A robot's wrist joint is a housing between the two cheeks of a fork. Its near side needs a lid that also carries one end of the pivot.

Measure from the pivot axis and the housing's outer face. The housing has a recess 118.05 mm across and 8 deep, with a 96 mm opening in its floor. Four M4 threads lie in the recess on a 107 mm circle, at 45° to the housing's axes. The bearing is a 6802 (15 × 24 × 5 mm), flush with the outer face. A 15 mm pin runs through it into the housing and carries an encoder magnet. The fork's cheek turns 1 mm outside the face.

Allow for the whole head's weight on this bearing, 230 N. Indoor use, wiped with disinfectant. 40 a year.

The lid is a bearing carrier first and a cover second, so seat and rim must run true to each other. Turning gives that at this volume, from 6061 aluminium: a disc 118 mm across and 8 thick that fills the recess.

The seat is 23.99 mm, a light press on the 24 mm outer ring, and 5 mm deep, with a lead-in chamfer. 230 N on 24 × 5 mm is 1.9 MPa. Behind it a 20 mm hole leaves a shoulder 3 mm thick and 2 mm wide. That stops the outer ring, stays clear of the inner one, and lets the 15 mm pin and its magnet through.

With only 1 mm to the moving cheek, no screw head may stand out. The four M4 screws are countersunk, their heads 0.3 mm under the face.

The model, in FreeCAD:

```python
"""Knuckle lid."""

import math
import FreeCAD as App
import Part
from FreeCAD import Vector

CLEARANCE = {2: 2.4, 2.5: 2.9, 3: 3.4, 4: 4.5, 5: 5.5, 6: 6.6, 8: 9, 10: 11}
SINK_DEPTH = 0.3  # a countersunk head lies this far under the face


def sin(angle):
    return math.sin(math.radians(angle))


def cos(angle):
    return math.cos(math.radians(angle))


def circle(angles, r, z):
    """Places on a bolt circle."""
    return [Vector(r * cos(a), r * sin(a), z) for a in angles]


def holes(body, d, depth, places):
    for p in places:
        body = body.cut(Part.makeCylinder(d / 2, depth, p - Vector(0, 0, depth)))
    return body


def sinks(body, r0, r1, depth, places):
    """Conical mouths, r1 wide at the face and r0 at the given depth."""
    for p in places:
        body = body.cut(Part.makeCone(r0, r1, depth, p - Vector(0, 0, depth)))
    return body


def seat(body, d, depth, places, lead=0.5):
    """Bores with a lead-in chamfer."""
    body = holes(body, d, depth, places)
    return sinks(body, d / 2, d / 2 + lead, lead, places)


def countersunk(body, m, depth, places):
    top = 1.12 * m + SINK_DEPTH
    body = holes(body, CLEARANCE[m], depth, places)
    return sinks(body, CLEARANCE[m] / 2, top, top - CLEARANCE[m] / 2, places)


STAGE_ANGLES = (45, 135, 225, 315)
SIDE_LID_D = 118
SIDE_LID_T = 8
SIDE_LID_BOLTS = circle(STAGE_ANGLES, 53.5, 0)

lid = Part.makeCylinder(SIDE_LID_D / 2, SIDE_LID_T, Vector(0, 0, -SIDE_LID_T))
lid = seat(lid, 23.99, 5, [Vector(0, 0, 0)])  # bearing 6802, N7
lid = holes(lid, 20, SIDE_LID_T, [Vector(0, 0, 0)])
lid = countersunk(lid, 4, SIDE_LID_T, SIDE_LID_BOLTS)

result = lid.removeSplitter()
Part.show(result)
```
